This link of a small robot's arm joins the elbow servo to the wrist servo. The datum is the elbow's axis, which runs fore and aft; the arm hangs down, and +y is to the rear.

- Elbow, front: a 20 mm horn whose face lies at y = -18.25, with four M2 threads on a 14 mm circle and a screw in the middle.
- Elbow, rear: a plain bush, 8 mm across, from y = 18.25 to 22.25, then a flange.
- The elbow servo lies between them and turns through 120° inside the link.
- Wrist servo: its flat back is 52 mm below the axis, 32 mm wide. A boss 10 mm across stands 4 mm up on the arm's centre line. M2 threads at x = ±13.5, y = 8 and 32. Between the rear ones a socket block, 18 mm wide, stands 3 mm up from y = 22 to 31, and two plugs go into it from above.
- A cable clamp needs an M2 thread on the rear, 28 mm below the axis.
- Loads: 2.5 N m from the elbow. A visitor's 12 N pull, fore or aft, acts 196 mm below the axis.
- Moving mass counts. 60 a year.

A single cheek on the horn would take the visitor's pull alone: 12 N x 186 mm at the horn's edge, on 20.5 x 1.9 mm of sheet, is about 180 MPa, close to the yield of 5052 aluminium. So the link is a fork, with its second cheek on the bush. The pull then becomes a push and a pull along the two cheeks, plus at most 12 x 51 mm of bending, or 64 MPa where they are 16 mm wide.

It is 1.9 mm sheet, laser-cut and bent over a mandrel, because the fork is deep. The cheeks taper from 22 to 16 mm. The rear one begins 0.5 mm behind the bush's front end and has an 8.25 mm hole, so it turns freely.

The web lies on the wrist servo's back, and a 10.3 mm hole centres it on the boss. Two of the servo's screws sit behind the rear cheek, so two tongues of the web run past it on either side to reach them. The 19.8 mm between them also clears the socket block. The clamp's thread is tapped into the rear cheek.

CAD program (build123d, mm):

```python
"""Forearm. A fork on the elbow servo; two tongues of its web lie on the wrist servo's back."""

import math
from build123d import *

MEDIUM = 1.9
CLEAR = {2: 2.4, 3: 3.4, 4: 4.5, 5: 5.5}  # clearance holes by thread
SLIM_H = 28.5
SLIM_HORN = 4
SLIM_TIP = SLIM_H / 2 + SLIM_HORN
HAND_W = 32
HAND_FACE = 16
HAND_TIP = 20
HAND_SIDE_HOLES = [(x, y) for x in (-13.5, 13.5) for y in (-8, -16, -24, -32)]
HORN_SCREWS, HORN_DOWELS, HAND_HORN_SCREWS = ([(pcd / 2 * math.cos(math.radians(a)), pcd / 2 * math.sin(math.radians(a))) for a in angles] for pcd, angles in ((14, range(0, 360, 90)), (10, (45, 225)), (16, range(45, 360, 90))))
FOREARM = 88
FORK_W, FORK_ROOT, FORK_PLAY = 22, 16, 0.5
BUSH_D = 8
WRIST_SEAT = FOREARM - HAND_FACE - HAND_TIP
WRIST_SCREWS = [(x, y) for x, y in HAND_SIDE_HOLES if y in (-8, -32)]
FORE_GUIDE_Z = -28
UP = (0, 0, 1)
DOWN = (0, 0, -1)
FRONT = (0, -1, 0)
BACK = (0, 1, 0)
UNDER = (Align.CENTER, Align.CENTER, Align.MAX)


def facing(way, *points):
    """Places at these points whose z points that way."""
    return [Plane(point, z_dir=way).location for point in points]


def level(z, spots, way=UP):
    return facing(way, *((x, y, z) for x, y in spots))


def upright(y, spots, way):
    return facing(way, *((x, y, z) for x, z in spots))


def bore(places, d, depth):
    """Holes that go in at these places."""
    with Locations(*places):
        Cylinder(d / 2, depth, align=UNDER, mode=Mode.SUBTRACT)


def bent(plane, points, t, radius=None):
    """The section of a sheet whose middle runs through these points; its inside radius is its thickness, if no other is given."""
    with BuildSketch(plane) as section:
        with BuildLine(mode=Mode.PRIVATE) as middle:
            FilletPolyline(*points, radius=(radius or t) + t / 2)
        a, b = (middle.wire().offset_2d(t / 2, side=side, closed=False) for side in (Side.LEFT, Side.RIGHT))
        ends = [Edge.make_line(p, min((b @ 0, b @ 1), key=lambda q: (q - p).length)) for p in (a @ 0, a @ 1)]
        add(Face(Wire([*a.edges(), *b.edges(), *ends])))
    return section.sketch


def fork(reach, root, t):
    """A U round a slim servo: the front cheek on the horn, the back one on the idler bush, the web's outside at -reach."""
    front, back, web = -SLIM_TIP - t / 2, SLIM_TIP + FORK_PLAY + t / 2, t / 2 - reach
    with BuildPart() as u:
        extrude(bent(Plane.YZ, [(front, FORK_W), (front, web), (back, web), (back, FORK_W)], t), FORK_W, both=True)
        with BuildSketch(Plane.XZ):
            Circle(FORK_W / 2)
            Polygon((-FORK_W / 2, 0), (-root / 2, 12 - reach), (-root / 2, -reach), (root / 2, -reach), (root / 2, 12 - reach), (FORK_W / 2, 0), align=None)
        extrude(amount=30, both=True, mode=Mode.INTERSECT)
        bore(upright(-SLIM_TIP, HORN_SCREWS, BACK), CLEAR[2], t)
        bore(upright(SLIM_TIP + FORK_PLAY, [(0, 0)], FRONT), BUSH_D + 0.25, t)
    return u.part


edge, slot = HAND_W / 2 + 1.5, FORK_ROOT / 2 + MEDIUM
with BuildPart() as link:
    add(fork(WRIST_SEAT, FORK_ROOT, MEDIUM))
    bore(upright(-SLIM_TIP, [(0, 0)], BACK), 6, MEDIUM)
    with BuildSketch(Plane.XY.offset(-WRIST_SEAT)):
        with Locations((0, 13)):
            RectangleRounded(2 * edge, 46, 3)
        with Locations((0, 33)):
            RectangleRounded(2 * slot, 36, 0.7, mode=Mode.SUBTRACT)
    extrude(amount=MEDIUM)
    bore(level(-WRIST_SEAT, [(x, -y) for x, y in WRIST_SCREWS], DOWN), CLEAR[2], MEDIUM)
    bore(level(-WRIST_SEAT, [(0, 0)], DOWN), 10.3, MEDIUM)  # pilots on the servo's boss
    bore(upright(SLIM_TIP + FORK_PLAY, [(0, FORE_GUIDE_Z)], FRONT), 2, MEDIUM)  # tapped M2 for a cable guide

result = link.part
```
